A prosthetic hand turns on a hollow spigot in its wrist, and a disc spring under a lock nut sets the friction. This washer sits between the turning spring and the fixed bearing flange, so that no rubbing reaches spring or nut.

- Spigot: 12 mm across, with one flat 4.75 mm from its axis. The washer must turn with it and slide on by hand.
- Datum: the bronze flange's face, 20 mm outside and 12 mm inside, on which the washer rubs.
- On the other side the spring's rim, 25 mm across, presses with 515 N.
- The spigot ends 7.3 mm from the datum; the pressed spring (1.15 mm) and the nut (4 mm) share that length.
- The recess round it is 32 mm across.
- Sweat may reach it.
- 1,000 a year.

The washer has to carry the spring's rim out beyond the flange that supports it, and be keyed to the spigot. A flat disc does both, so it is laser-cut from mild steel sheet with its keyed hole, tumbled and blackened. Blackening does not keep sweat from rusting it, least of all where the flange rubs it bare: before it is made, the sheet must change to stainless steel 304, 1.5 mm thick and left bare.

At 26 mm across it backs the whole 25 mm rim and stays 3 mm clear of the recess all round. The rim overhangs the flange by 2.5 mm. Nothing clamps the washer to the flange, so the load dishes it like a disc spring, and the stress is greatest at the hole's edge. Each radian takes 515 × 2.5 / 2π = 205 N mm, and 6 × 205 / (1.52² × 6.15 × ln(13 / 6.15)) = 116 N/mm² in a sheet of 1.52 mm, half the mild steel's yield of 235 and well below the 205 of stainless 304. That thickness leaves 0.6 mm of spigot beyond the nut.

The hole is a 12.3 mm circle with its flat 4.9 mm from the axis. This leaves 0.15 mm all round, enough for a laser-cut edge to slide on, while the flat still stops the washer from turning on the spigot.

CAD program (build123d, mm):

```python
"""Wrist washer."""

from build123d import *

KEYED_T = 1.52
CUT_PLAY = 0.3
SPIGOT_D = 12
SPIGOT_FLAT = 4.75
WRIST_WASHER_D = 26


def flatted(d, flat):
    """A D: a circle with a flat toward +X."""
    with BuildSketch() as shape:
        Circle(d / 2)
        with Locations((flat + d / 2, 0)):
            Rectangle(d, d, mode=Mode.SUBTRACT)
    return shape.sketch


with BuildPart() as washer:
    with BuildSketch():
        Circle(WRIST_WASHER_D / 2)
        add(flatted(SPIGOT_D + CUT_PLAY, SPIGOT_FLAT + CUT_PLAY / 2), rotation=180, mode=Mode.SUBTRACT)
    extrude(amount=KEYED_T)

result = washer.part
```
